Job: drive the tilt belt of a drone's camera from a servo. The belt is HTD 3M, 6 mm wide, 75 teeth, and runs to a 54-tooth wheel 52 mm away; the servo can slide a little to tension it. At the camera we want at least 0.6 N m steadily and 140°/s. The servo gives 0.33 N m, 1 N m at stall, and 350°/s. Its shaft carries a 25-tooth spline, 5.9 mm across and 5.4 mm at the roots, which stands 3.8 mm out of the case, with an M3 thread 6 mm deep in the end. From the shaft's end, the belt lies between 1.9 mm back toward the servo and 4.1 mm beyond. The large wheel already keeps the belt from wandering away from the servo; nothing yet stops it the other way. Grit and dew are normal. 100 a year.

With a tenth lost in the belt, the torque needs a ratio just over 2, and the speed allows 2.5 at most. With 24 teeth the ratio is 2.25, for 0.74 N m before losses, about 0.67 after them, and 155°/s, and a 75-tooth belt then fits 52 mm centres almost exactly. About ten teeth stay in mesh. At stall the belt pulls 1 / 0.0115 = 87 N.

I mill the pulley from 6061-T6 and anodise it against wear by grit. It is 8 mm wide. A single flange, 26 mm across and 1 mm thick, stands on the servo's side, where the belt is unguarded. With the other side open, a cutter can run straight down the grooves.

The spline socket is to be broached from the flange side and is 3.4 mm deep. Teeth that ran right down to its blind floor would leave the chips no room and stop the broach short. So the last 0.8 mm above the floor is first opened into a groove 6.2 mm across, which clears the broach's 5.94 mm. The shaft still seats on the floor at 3.4 mm, and the 2.6 mm of teeth that remain bear about 24 MPa at stall, which 6061-T6 takes easily. A 3.4 mm hole runs on through the other 4.6 mm for an M3 × 8 screw, which gets 3.4 mm of thread in the shaft.

The model, in CadQuery:

```python
"""Small pulley. z = 0 is the flange's outer face, toward the servo; the shaft's end seats at z = 3.4."""

import math
import cadquery as cq

CLEAR = {2: 2.2, 2.5: 2.7, 3: 3.4, 4: 4.5}  # clearance holes
SPLINE_D = 5.9
SPLINE_ROOT = 5.4
SPLINE_TEETH = 25
SPLINE_GRIP = 3.4
SPLINE_PLAY = 0.02
SPLINE_RELIEF = (6.2, 0.8)  # across and wide: the broach's chip room above the floor
BELT_PITCH = 3
BELT_LAND = 0.38
SMALL_TEETH = 24
PULLEY_W = 8
FLANGE_T = 1
FLANGE_RISE = 1.5
GROOVE_W = 1.9
GROOVE_DEEP = 1.3
TOOTH_ROUND = 0.25


def polar(radius, degrees):
    return radius * math.cos(math.radians(degrees)), radius * math.sin(math.radians(degrees))


def spline_points(play=0):
    """The 25-tooth spline of a standard servo."""
    return [polar((SPLINE_ROOT if k % 2 else SPLINE_D) / 2 + play, 180 * k / SPLINE_TEETH) for k in range(2 * SPLINE_TEETH)]


def pitch_radius(teeth):
    return teeth * BELT_PITCH / (2 * math.pi)


def flange_radius(teeth):
    return round(pitch_radius(teeth) + FLANGE_RISE)


def pulley_teeth(teeth, width):
    """HTD 3M grooves, one of them on +x."""
    outside = pitch_radius(teeth) - BELT_LAND
    return (
        cq.Workplane("XY")
        .circle(outside)
        .extrude(width)
        .polarArray(outside, 0, 360, teeth)
        .slot2D(2 * GROOVE_DEEP, GROOVE_W)
        .cutBlind(width)
        .edges("|Z")
        .filter(lambda e: math.hypot(e.Center().x, e.Center().y) > outside - 0.01)
        .fillet(TOOTH_ROUND)
    )


flange = cq.Workplane("XY").circle(flange_radius(SMALL_TEETH)).extrude(FLANGE_T)
spline = cq.Workplane("XY").polyline(spline_points(SPLINE_PLAY)).close().extrude(SPLINE_GRIP)
relief = (
    cq.Workplane("XY", origin=(0, 0, SPLINE_GRIP - SPLINE_RELIEF[1]))
    .circle(SPLINE_RELIEF[0] / 2)
    .extrude(SPLINE_RELIEF[1])
)
bore = cq.Workplane("XY").circle(CLEAR[3] / 2).extrude(PULLEY_W)

pulley = pulley_teeth(SMALL_TEETH, PULLEY_W).union(flange).cut(spline).cut(relief).cut(bore)

result = pulley
```
